I need the driven gear of a hand-operated tilt, 400 a year. It turns only 92 degrees.

The hardened steel worm is single-start, right-hand, module 2, with a 20 degree pressure angle, 35.8 mm pitch diameter and a 3.2 degree lead. Its axis is 80 mm from the tilt axis and 16 mm out from the head's end plate. One turn of the tilt must take 62 turns of the worm.

A 60 mm pivot flange, 12 mm high, stands on the end plate to centre the gear. Three M8 screws come through the plate at 45 mm radius, at 20, 105 and 160 degrees; the worm meets the gear from 68 to 160 degrees. Angles run clockwise round the tilt axis, seen from outside the end plate, and start from the line that points to the rear when the table is level. A 16 mm stop pin, 32 mm long, also at 45 mm radius, at 69 degrees, must reach a fixed plate that spans 34 to 40 mm from the end plate.

Work gives 56 N m, a forced stop 242 N m. The mesh is open and greased. Our hob cuts plain gears only.

A travel of 92 degrees needs only half a wheel, so each turned ring of ductile iron gives two sectors with 31 gaps each. The saw takes about 1 mm off each cut edge as drawn; no teeth work there. Iron runs well against hardened steel, and wear falls on it and not on the worm.

At 62 mm radius the tooth force is 0.9 kN in work and 3.9 kN at a forced stop. A plain gear would touch the worm at points, so the rim is hollowed to wrap it and the teeth bear almost along lines. The hob cannot do this; a disc cutter mills the gaps on a dividing head, and the flanks are lapped. The teeth are shaped for a worm 0.5 mm larger in radius, which keeps load off their ends.

The rim is 26 mm wide, centred on the worm, and starts 3 mm off the end plate. The stop pin sits 22 mm deep, and the M8 threads are 15 mm long.

The model, in build123d:

```python
"""Sector. Half a throated worm wheel, piloted on the pivot flange; it carries the stop pin.

z = 0 is the end plate's face, and z runs outward. The brief's angles run clockwise from the cut edge, which lies 23.2 degrees from +x.
"""

from functools import cache
from math import acos, asin, cos, degrees, hypot, pi, radians, sin, sqrt, tan
from build123d import *

TILT_RANGE = 90
LEAD_IN = 0.5
PITCH = {3: 0.5, 4: 0.7, 5: 0.8, 6: 1, 8: 1.25, 10: 1.5}
TAP_DRILL = {4: 3.3, 5: 4.2, 6: 5, 8: 6.8, 10: 8.5}
STOP_D = 16
STOP_L = 32
STOP_OUT = 10
STOP_R = 45
STOP_ANGLE = -24  # middle of the pin's way; the pin sits half of TILT_RANGE before it, 69 degrees from the cut edge
CRADLE_RIGHT = 112
TRUNNION_FLANGE = 60
MODULE, TEETH, PRESSURE, BACKLASH = 2, 62, 20, 0.1
WORM_D = 35.8
CENTRES = 80
WORM_X = 128
HELIX = degrees(asin(MODULE / WORM_D))
LEAD = pi * MODULE / cos(radians(HELIX))
SECTOR_W, SECTOR_EDGE_D, SECTOR_BEVEL, SECTOR_HUB_D = 26, 132, 1, 112
CROWN = 0.5  # the teeth wrap a worm this much larger in radius, so the head's end play doesn't load their ends
SECTOR_GAP = WORM_X - SECTOR_W / 2 - CRADLE_RIGHT
SECTOR_SCREW_R, SECTOR_SCREWS, SECTOR_THREAD = 45, (-20, -105, -160), 15  # clear of the stop pin


def polar(r, angle):
    return r * cos(radians(angle)), r * sin(radians(angle))


def contour(corners):
    """The (diameter, z) points of a turned outline; a third number at a corner is its chamfer."""
    points = []
    for k, (d, z, *size) in enumerate(corners):
        if not size:
            points.append((d, z))
            continue
        for other in (corners[k - 1], corners[(k + 1) % len(corners)]):
            share = size[0] / hypot((other[0] - d) / 2, other[1] - z)
            points.append((d + (other[0] - d) * share, z + (other[1] - z) * share))
    return points


def half_section(corners):
    with BuildSketch(Plane.XZ) as section:
        with BuildLine():
            Polyline(*[(d / 2, z) for d, z in contour(corners)], close=True)
        make_face()
    return section.sketch


def drill_depth(size, thread):
    return thread + 2 * PITCH[size]


@cache
def tapped(size, thread):
    """The room of a blind tapped hole, from z = 0 downward."""
    core, depth = TAP_DRILL[size], drill_depth(size, thread)
    with BuildPart() as hole:
        revolve(half_section([(0, 0), (size, 0), (size, -thread), (core, -thread), (core, -depth), (0, -depth - 0.3 * core)]), Axis.Z)
    return hole.part


SECTOR_TOP = SECTOR_GAP + SECTOR_W
SECTOR_MID = SECTOR_GAP + SECTOR_W / 2
SECTOR_BLANK = [
    (TRUNNION_FLANGE, 0, LEAD_IN), (SECTOR_HUB_D, 0), (SECTOR_HUB_D, SECTOR_GAP),
    (SECTOR_EDGE_D, SECTOR_GAP, SECTOR_BEVEL), (SECTOR_EDGE_D, SECTOR_TOP, SECTOR_BEVEL), (TRUNNION_FLANGE, SECTOR_TOP, LEAD_IN),
]
SECTOR_PITCH_R = MODULE * TEETH / 2 / cos(radians(HELIX))
THROAT_R, WRAP_R = WORM_D / 2 - MODULE, WORM_D / 2 + CROWN
GAP_DEPTH = 2.75 * MODULE  # from the root to beyond the tips
TOOTH_PHASE = 0.5  # pitches from the cut edge to the first gap
SECTOR_TURN = 4 * 360 / TEETH  # from +x to the cut edge, so that -y is the middle of the worm's way
GAP_ANGLES = [SECTOR_TURN - (TOOTH_PHASE + k) * 360 / TEETH for k in range(TEETH // 2)]
SECTOR_THREADS = [polar(SECTOR_SCREW_R, angle + SECTOR_TURN) for angle in SECTOR_SCREWS]
STOP_AT = polar(STOP_R, STOP_ANGLE - TILT_RANGE / 2 + SECTOR_TURN)
STOP_SEAT = STOP_L - STOP_OUT


def involute(r, base):
    return tan(acos(base / r)) - acos(base / r)


def flank(z, rise, side):
    """A point of a worm wheel's flank, z beside the worm's axis and rise above the root; the gap lies on +x."""
    wrap = asin(z / WRAP_R)
    slope = tan(radians(PRESSURE)) * cos(wrap) + side * tan(radians(HELIX)) * sin(wrap)
    base = SECTOR_PITCH_R / hypot(1, slope)
    r = SECTOR_PITCH_R + WRAP_R - sqrt((WRAP_R + 1.25 * MODULE) ** 2 - z**2) + rise
    half = (LEAD / 4 + BACKLASH / 2 - WRAP_R * (1 - cos(wrap)) * slope) / SECTOR_PITCH_R + involute(r, base) - involute(SECTOR_PITCH_R, base)
    return polar(r, degrees(WRAP_R * wrap * tan(radians(HELIX)) / SECTOR_PITCH_R + side * half))


def tooth_gap(z):
    with BuildSketch(Plane.XY.offset(SECTOR_MID + z)) as gap:
        with BuildLine():
            for side in (-1, 1):
                ThreePointArc(*[flank(z, rise, side) for rise in (0, GAP_DEPTH / 2, GAP_DEPTH)])
            for rise in (0, GAP_DEPTH):
                Line(flank(z, rise, -1), flank(z, rise, 1))
        make_face()
    return gap.sketch


with BuildPart() as sector:
    revolve(half_section(SECTOR_BLANK), Axis.Z)
    with BuildSketch(Plane.XZ):
        with Locations((CENTRES, SECTOR_MID)):
            Circle(THROAT_R)
    revolve(axis=Axis.Z, mode=Mode.SUBTRACT)
    split(bisect_by=Plane.XZ.rotated((0, 0, SECTOR_TURN)))
    gap = loft([tooth_gap(k * (SECTOR_W + 1) / 8) for k in range(-4, 5)], mode=Mode.PRIVATE)
    with Locations(*[Rot(0, 0, angle) for angle in GAP_ANGLES]):
        add(gap, mode=Mode.SUBTRACT)
    with Locations(*[Location((x, y, 0), (180, 0, 0)) for x, y in SECTOR_THREADS]):
        add(tapped(8, SECTOR_THREAD), mode=Mode.SUBTRACT)
    with Locations((*STOP_AT, SECTOR_TOP)):
        CounterSinkHole(STOP_D / 2, STOP_D / 2 + LEAD_IN, STOP_SEAT, 90)

result = sector.part
```
